A robot's flange slants while its screwdriver must stand upright, and this part joins them. The flange follows ISO 9409-1-50-4-M6 and faces 39° below level and 7° to the left; its pin stands 3 mm proud, left of the centre and 11° above level, and a separate ring, pressed into this part with a 28 mm seat, does the centring. The upright tool plate's normal lies 39.5° from the flange's axis, and its back is 25 mm ahead of the flange's centre. Measured from that centre, the plate has four M4 screws 18 mm to either side at heights of 37 and 61 mm, and two 4 mm dowels on the middle line at the same heights. A cable clip needs an M4 screw at 59 mm height, 9 mm right of the middle. The driver pushes with 80 N, 82 mm ahead of the flange's centre. Build 1,500 a year, for indoor use.

One bend gives both tilts if its line runs 11° off level, so I use 4 mm stainless 304 sheet, laser cut and bent by 39.5° at a 4 mm inside radius. It needs no paint that would spoil the seating faces.

The round foot matches the 63 mm flange rim, and the upright leg is about 52 mm wide, enough for the four screws. The weakest section runs through the upper pair of flange bolts: 80 N × 69 mm = 5.5 N m on 44 mm of net width gives 47 MPa, well below the steel's yield.

The ring centres the part, so the flange's pin only has to set the angle. Its hole is therefore a slot, 1 mm longer than wide and pointing at the centre; a round hole would fight the ring.

Ring seat and slot are milled, and threads and dowel holes drilled on a jig, because bending shifts holes cut beforehand. The M4 threads use the full 4 mm.

CAD program (CadQuery, mm):

```python
"""Tool bracket. Its foot mates with ISO 9409-1-50-4-M6.

Drawn with the foot flat on XY, not as it stands on the robot: the origin is the centre of the flange's face, and +z points out of the flange.
"""

import math
import cadquery as cq

WRIST_ANGLE = 39  # from straight up toward +x
TOOL_ANGLE = 7  # J6's axis out of the arm's plane
PIN_PLAY = 0.05
METRIC = {2: (0.4, 2.4, 3.8, 1.5), 2.5: (0.45, 2.9, 4.5, 2), 3: (0.5, 3.4, 5.5, 2.5), 4: (0.7, 4.5, 7, 3),
          5: (0.8, 5.5, 8.5, 4), 6: (1, 6.6, 10, 5), 8: (1.25, 9, 13, 6)}
ISO_RIM_R = 31.5
ISO_CIRCLE_R = 25
ISO_PIN = 6
FLANGE_TURN = 261
BRACKET_THICK, BRACKET_BEND_R = 4, 4  # the bent bracket behind the tool plate stands the driver upright on the slanted flange
BRACKET_SIDES, BRACKET_TOP, BRACKET_CORNER = (-21.5, ISO_RIM_R), 88, 6  # its edges along the bend, and its top on the tool plate
BRACKET_SLOT = 1
CENTRING_R = 14
PLATE_DOWELS, PLATE_DOWEL = [(0, 56), (0, 80)], (4, 10)  # set the tool plate back in its place after a change of tools
CABLE_CLIP_AT = (-9, 78)
TOOL_DROP = 19  # heights on the holder and the driver count from this far below the middle of the flange's face
TOOL_PLATE_HOLES = [(y, z) for y in (-18, 18) for z in (56, 80)]


def way(angle):
    """A direction in the arm's plane."""
    return cq.Vector(math.sin(math.radians(angle)), 0, math.cos(math.radians(angle)))


AHEAD, SIDE = cq.Vector(1, 0, 0), cq.Vector(0, 1, 0)
ALONG_WRIST = way(WRIST_ANGLE)
ALONG_TOOL = way(WRIST_ANGLE + 90) * math.cos(math.radians(TOOL_ANGLE)) + SIDE * math.sin(math.radians(TOOL_ANGLE))
ORIGIN = cq.Vector(0, 0, 0)  # the centre of the flange's face
FLANGE = cq.Plane(ORIGIN, -ALONG_WRIST, -ALONG_TOOL).rotated((0, 0, FLANGE_TURN))
BRACKET = cq.Plane(ORIGIN, AHEAD.cross(ALONG_TOOL), ALONG_TOOL)  # its bend runs along x, and begins at the flange's rim
BRACKET_ANGLE = math.degrees(ALONG_TOOL.getAngle(AHEAD))
PLATE_BACK = BRACKET.toWorldCoords(cq.Vector(0, ISO_RIM_R, -BRACKET_BEND_R)).x + BRACKET_BEND_R + BRACKET_THICK

# in the bracket's own coordinates
BRACKET_FOOT = cq.Plane(ORIGIN, BRACKET.toLocalCoords(FLANGE.xDir), cq.Vector(0, 0, 1))
BRACKET_FACE = cq.Plane(
    BRACKET.toLocalCoords(cq.Vector(PLATE_BACK, 0, -TOOL_DROP)),
    BRACKET.toLocalCoords(SIDE),
    BRACKET.toLocalCoords(AHEAD),
)


def bracket_foot():
    left, right = BRACKET_SIDES
    notch = math.sqrt(ISO_RIM_R**2 - left**2)  # where the left edge meets the rim
    return (
        cq.Workplane("XY")
        .moveTo(right, 0)
        .lineTo(right, ISO_RIM_R)
        .lineTo(left, ISO_RIM_R)
        .lineTo(left, notch)
        .threePointArc((0, -ISO_RIM_R), (right, 0))
        .close()
        .extrude(BRACKET_THICK)
        .edges(cq.selectors.NearestToPointSelector((left, notch, BRACKET_THICK / 2)))
        .fillet(BRACKET_CORNER)
    )


def bracket_bend():
    left, right = BRACKET_SIDES
    return (
        cq.Workplane("XZ", origin=(0, ISO_RIM_R, 0))
        .moveTo((left + right) / 2, BRACKET_THICK / 2)
        .rect(right - left, BRACKET_THICK)
        .revolve(BRACKET_ANGLE, (0, -BRACKET_BEND_R), (-1, -BRACKET_BEND_R))
    )


def bracket_leg():
    """The face that bears on the tool plate, from the end of the bend upward."""
    far, near = (BRACKET_FACE.toLocalCoords(cq.Vector(x, ISO_RIM_R, -BRACKET_BEND_R)) for x in BRACKET_SIDES)
    outline = (
        cq.Sketch()
        .polygon([(far.x, far.y), (near.x, near.y), (near.x, BRACKET_TOP), (far.x, BRACKET_TOP), (far.x, far.y)])
        .vertices(">Y")
        .fillet(BRACKET_CORNER)
    )
    return cq.Workplane(BRACKET_FACE).placeSketch(outline).extrude(-BRACKET_THICK)


def bore(plane, spots, d, depth):
    return cq.Workplane(plane).pushPoints(spots).circle(d / 2).extrude(depth)


slot = (
    cq.Workplane(BRACKET_FOOT)
    .center(ISO_CIRCLE_R, 0)
    .slot2D(BRACKET_SLOT + ISO_PIN + PIN_PLAY, ISO_PIN + PIN_PLAY)
    .extrude(BRACKET_THICK)
)
bolts = (
    cq.Workplane(BRACKET_FOOT)
    .polarArray(ISO_CIRCLE_R, 45, 360, 4)
    .circle(METRIC[6][1] / 2)
    .extrude(BRACKET_THICK)
)

bracket = (
    bracket_foot()
    .union(bracket_bend())
    .union(bracket_leg())
    .cut(slot)
    .cut(bore(BRACKET_FOOT, [(0, 0)], 2 * CENTRING_R, BRACKET_THICK))
    .cut(bolts)
    .cut(bore(BRACKET_FACE, [*TOOL_PLATE_HOLES, CABLE_CLIP_AT], 4, -BRACKET_THICK))
    .cut(bore(BRACKET_FACE, PLATE_DOWELS, PLATE_DOWEL[0] + PIN_PLAY, -BRACKET_THICK))
)

result = bracket
```
